Four of these plates, spaced apart on M3 columns, make one finger of a small claw gripper, and the same piece must serve the left and right fingers: 80,000 a year. Measured from the rear column, x running along the jaw's arm and y away from the object, a second M3 screw is at (7, 0), the front column is at (25.4, -10.7) and the jaw turns about (-26, 4). The tip should lie about 71 mm from that axis and meet its partner 14 mm inward of it when the arm points 11 degrees outward. The finger must pinch small things, with gripping edges parallel at an opening of about 30 mm, and also cradle round ones nearer the axis. A jam puts 15 N on one tip, and people will handle the edges.

At 80,000 a year this is the piece to keep simplest: a flat blank in 1.52 mm 6061-T6, pierced and then blanked. The holes are plain 3.2 mm with no countersink, so the plate can be turned over for the other finger. The tip's 15 N acts in the plane of the sheet, where it is stiffest.

The inner edge does two jobs. Behind the tip, three crests at 4.1 mm pitch lie on a line 23 degrees inward of the arm's direction. They come parallel with their partners when the arm points 23 degrees outward, which is the 30 mm opening. Nearer the axis the edge falls back into a serrated hollow for round objects.

Every corner of the outline is rounded, by 0.75 mm at the sharpest crests, which spares the punch and blunts the points. It does nothing for the edges along both faces, which blanking leaves sharp, with a burr round one face that can cut the owner's fingers. So the blanks are tumbled until every edge is broken by about 0.2 mm, and only then anodised; 1.1 mm of the sheet's thickness stays square to grip with. The back follows the screws in straight runs and arcs. Two more 3.2 mm holes are spare.

CAD program (build123d, mm):

```python
"""Finger plate."""

import math
from build123d import *

SHEET = 1.52  # the stock gauge nearest to 1.5
SCREW_HOLE = 3.2
FINGER_SCREW_PITCH = 7
REAR_COLUMN, CLAMP_HOLE, FRONT_COLUMN = (0, 0), (FINGER_SCREW_PITCH, 0), (25.4, -10.7)
SPARE_HOLES = [(15.3, -3.4), (31.9, -14.5)]
FINGER_TIP = [(40.9, -23.6, 0.75), (38.2, -22.7, 1)]
PINCH_CREST, PINCH_GULLET = (34.7, -21.8, 0.75), (37.8, -18.9, 1.3)
PINCH_TEETH, PINCH_PITCH, PINCH_ANGLE = 3, 4.1, 157
FINGER_HOLLOW = [(23.9, -16.5, 1), (20.2, -14.9, 2.2), (20, -9.8, 1.2), (17.3, -11, 0.75), (16.9, -5.8, 1.6),
                 (13.5, -8.5, 0.9), (12.1, -4, 1.6), (8.7, -7.6, 0.9), (6.8, -3.9, 1.1), (4.7, -7.6, 1),
                 (2.6, -7.5, 1), (1.8, -4.5, 1.1), (-1.1, -6.4, 0.75), (-2.3, -2.9, 1.3), (-4.6, -4.8, 0.9)]
FINGER_BACK = [(-6.9, -4, 1), (-5.6, -0.2, 5), (-0.9, 3.9, 4), (3.9, 2.7, 3), (10, 3.9, 1.5), (19.5, -0.3, 3), (38, -15.5, 3)]


def polar(radius, angle):
    return radius * math.cos(math.radians(angle)), radius * math.sin(math.radians(angle))


def rounded_outline(corners):
    """A face through corners (x, y, radius)."""
    with BuildSketch() as outline:
        with BuildLine():
            FilletPolyline(*[c[:2] for c in corners], radius=[c[2] for c in corners], close=True)
        make_face()
    face = outline.face()
    return face if face.normal_at().Z > 0 else -face


pinch = []
for k in range(PINCH_TEETH + 1):
    dx, dy = polar(k * PINCH_PITCH, PINCH_ANGLE)
    pinch += [(x + dx, y + dy, r) for x, y, r in (PINCH_GULLET, PINCH_CREST)]
# The blank as it is punched: tumbling then breaks every edge by about 0.2, before anodising
with BuildPart() as plate:
    extrude(rounded_outline(FINGER_TIP + pinch[:-1] + FINGER_HOLLOW + FINGER_BACK), SHEET)
    with Locations(REAR_COLUMN, CLAMP_HOLE, FRONT_COLUMN, *SPARE_HOLES):
        Hole(SCREW_HOLE / 2)

result = plate.part
```
